The roof of a toy car swings up about its rear end and stands upright behind the robot that the car turns into. This link joins the roof's left side to its pivot in the tail.

Datum: the pivot's axis, with the roof shut; y rearward, z up, x outward from the face of the pivot's boss.

- Pivot: a steel shoulder, 4 mm thick, free from x = 0 to 3.9. The link swings about 78° on it.
- Roof: a rib with its inner face near x = 3.8 takes two 2.6 x 8 screws from outside, at y = -87 and -70, z = 9.6. About 6 mm of each screw is left for the link.
- Underside of the roof there: z = 14.2.
- Standing as a car, the link carries about 2 N up or down at the pivot.
- The link is in view on the robot's back.
- Yearly need: 200,000.

The shoulder leaves 3.9 mm, so the link is a flat plate 3.6 thick that starts 0.2 off the boss, with a 4.2 bore. That is too thin for the screws, which want 6 mm of thread. Two 5.2 mm bosses on the inner side bring the depth there to 6.6, and the outer face stays flat against the roof's rib.

From the pivot the plate bows down by about 24 mm and rises again to the roof. It is 9 to 11 deep along the way. With 2 N at the pivot and 70 mm to the nearer screw, the bending is 140 N mm, and 140 / (3.6 x 9² / 6) is about 3 MPa, little for ABS.

ABS also matches the shells beside it in view. All holes and bosses run along x, so a plain two-part mould makes it.

The part in CadQuery (millimetres):

```python
"""Left back link, drawn in its place in the car with the roof shut: the brief's datum lies at x = 24, y = 89, z = 77."""

import math
import cadquery as cq

DRAFT = 0.7
PILOT = 2.05
BOSS = 5.2
JOURNAL_RUN = 4.2
TAIL_PIVOT = (89, 77)
BACK_LINK_X = (24.2, 27.8)
ROOF_BOSS_X = 21.2
BACK_LINK_TOP = 91.2
ROOF_SCREWS = [(2, 86.6), (19, 86.6)]  # driven from the side, under the sill


def lean(depth, angle=DRAFT):
    return abs(depth) * math.tan(math.radians(angle))


def prism(points, root, tip, draft=DRAFT):
    """An extrusion along x that narrows by its draft from root to tip; each corner is (y, z, radius)."""
    corners = [(u, v) for u, v, _ in points]
    sketch = cq.Sketch().polygon(corners + corners[:1])
    for u, v, radius in points:
        sketch = sketch.vertices(cq.selectors.NearestToPointSelector((u, v, 0))).fillet(radius).reset()
    return cq.Workplane("YZ", origin=(root, 0, 0)).placeSketch(sketch).extrude(tip - root, taper=draft)


def turned(profile, at):
    """A revolve of (x, radius) about the line along x through at."""
    return cq.Workplane("XY", origin=(0, *at)).polyline(profile).close().revolve(360, (0, 0, 0), (1, 0, 0))


def peg(at, root, tip, d, draft=DRAFT):
    """A boss of diameter d at its tip, thicker by its draft at the root."""
    return turned([(root, 0), (root, d / 2 + lean(tip - root, draft)), (tip, d / 2), (tip, 0)], at)


def bore(at, mouth, end, d, draft=0.0):
    """A hole towards -x with a lead-in of 0.3 at its mouth."""
    return turned([(mouth, 0), (mouth, d / 2 + 0.3), (mouth - 0.3, d / 2), (end, d / 2 - lean(end - mouth, draft)), (end, 0)], at)


(y, z), top = ROOF_SCREWS[0], BACK_LINK_TOP
outline = [
    (94.6, 80.6, 4.2),
    (87, 52.5, 5),
    (72, 52.5, 5),
    (53.5, 61.5, 30),
    (27.5, z - 4.8, 12),
    (y - 4, z - 4.4, 3),
    (y - 4, top, 1),
    (32.5, top, 10),
    (60, 70.2, 30),
    (75, 61.5, 2),
    (80, 61.5, 2),
    (85.6, 83, 4.2),
]

result = prism(outline, *BACK_LINK_X)
for p in ROOF_SCREWS:
    result = result.union(peg(p, BACK_LINK_X[0] + 0.5, ROOF_BOSS_X, BOSS))

result = result.cut(bore(TAIL_PIVOT, BACK_LINK_X[1], BACK_LINK_X[0], JOURNAL_RUN))
for p in ROOF_SCREWS:
    result = result.cut(bore(p, BACK_LINK_X[1], 20, PILOT, 0.55))
```
